A tile cutter's carriage rolls on a rail, and two of its bearings must be moved toward their tracks to take out play, at least 0.8 mm in all. This piece holds one such bearing, a sealed 626-2RS (6 mm bore, 19 mm outside, 6 mm wide). It is mounted in a 6.1 mm hole through a 4 mm aluminium wall. From the wall's inner face to the bearing's near side is 9.7 mm. Outside, a thin M6 nut, about 3 mm high, locks the setting, and the owner must be able to hold the setting with a key while tightening it. The bearing carries the sliding head's weight and keeps it from rocking, with up to 300 N when the lever is lifted against its stop. Dust and damp are usual. Yearly need: 16,000.

Turning an eccentric stud moves the bearing without any sliding part, and a nut can lock it at any angle. The stud is turned from C45 steel bar and zinc plated.

The bearing's seat is 0.5 mm off the shank's axis, so half a turn shifts the bearing by 1.0 mm. After plating, the seat is ground to k5 for a press fit, because the inner ring has no other fastening.

A 10 mm collar, 9.7 mm long, sets the bearing's distance from the wall. Its other end bears on the wall when the nut is drawn up. At the bearing it should touch only the inner ring, which ends about 5.1 mm from the bearing's axis. The collar is centred on the shank, so at its full 10 mm its edge would reach 5.5 mm from that axis and could rub on the seal. Its last 0.5 mm at the bearing is therefore turned down to a shoulder of 8.8 mm, concentric with the seat. This reaches only 4.4 mm from the bearing's axis, and 4.9 mm from the shank's, so it stays within the collar's outline. The M6 shank is 9 mm long: 4 mm in the wall, 3 mm in the nut and 2 mm to spare. A 3 mm hex socket is broached in its outer end, over a deeper pilot hole that gives the chips room. A key can therefore hold the stud through the nut while a spanner turns the nut.

CAD program (CadQuery, mm):

```python
"""Adjuster. An eccentric stud: a hex key turns it until its bearing takes the play out of the carriage."""

import math

import cadquery as cq

TAP_M6 = 6
GUIDE_BORE = 6
GUIDE_W = 6
BEARING_EDGE = 4.9
SKIRT_V = 20.6
STUD_COLLAR = 10
STUD_THROW = 0.5
STUD_SHOULDER, STUD_SHOULDER_L = 8.8, 0.5  # the collar's end, which touches only the bearing's inner ring
STUD_SHANK = 9
STUD_SEAT, STUD_KEY, STUD_PILOT, STUD_PILOT_DEPTH = GUIDE_BORE + 0.006, 3, 3.1, 4.5
COLLAR_L = SKIRT_V - BEARING_EDGE - GUIDE_W

shank = cq.Workplane("XY").circle(TAP_M6 / 2).extrude(STUD_SHANK).edges(">Z").chamfer(0.6)
collar = cq.Workplane("XY").circle(STUD_COLLAR / 2).extrude(STUD_SHOULDER_L - COLLAR_L)
shoulder = (
    cq.Workplane("XY", origin=(-STUD_THROW, 0, -COLLAR_L))
    .circle(STUD_SHOULDER / 2)
    .extrude(STUD_SHOULDER_L)  # concentric with the seat
)
seat = (
    cq.Workplane("XY", origin=(-STUD_THROW, 0, -COLLAR_L))
    .circle(STUD_SEAT / 2)
    .extrude(-GUIDE_W)  # seat of a 626 bearing, k5
    .edges("<Z")
    .chamfer(0.3)
)

top = cq.Workplane("XY", origin=(0, 0, STUD_SHANK))
key = top.polygon(6, STUD_KEY / math.cos(math.pi / 6)).extrude(-STUD_KEY)  # 3 mm hex key
pilot = (
    cq.Workplane("XY", origin=(0, 0, STUD_SHANK))
    .circle(STUD_PILOT / 2)
    .extrude(-STUD_PILOT_DEPTH)
)

result = shank.union(collar).union(shoulder).union(seat).cut(key).cut(pilot)
```
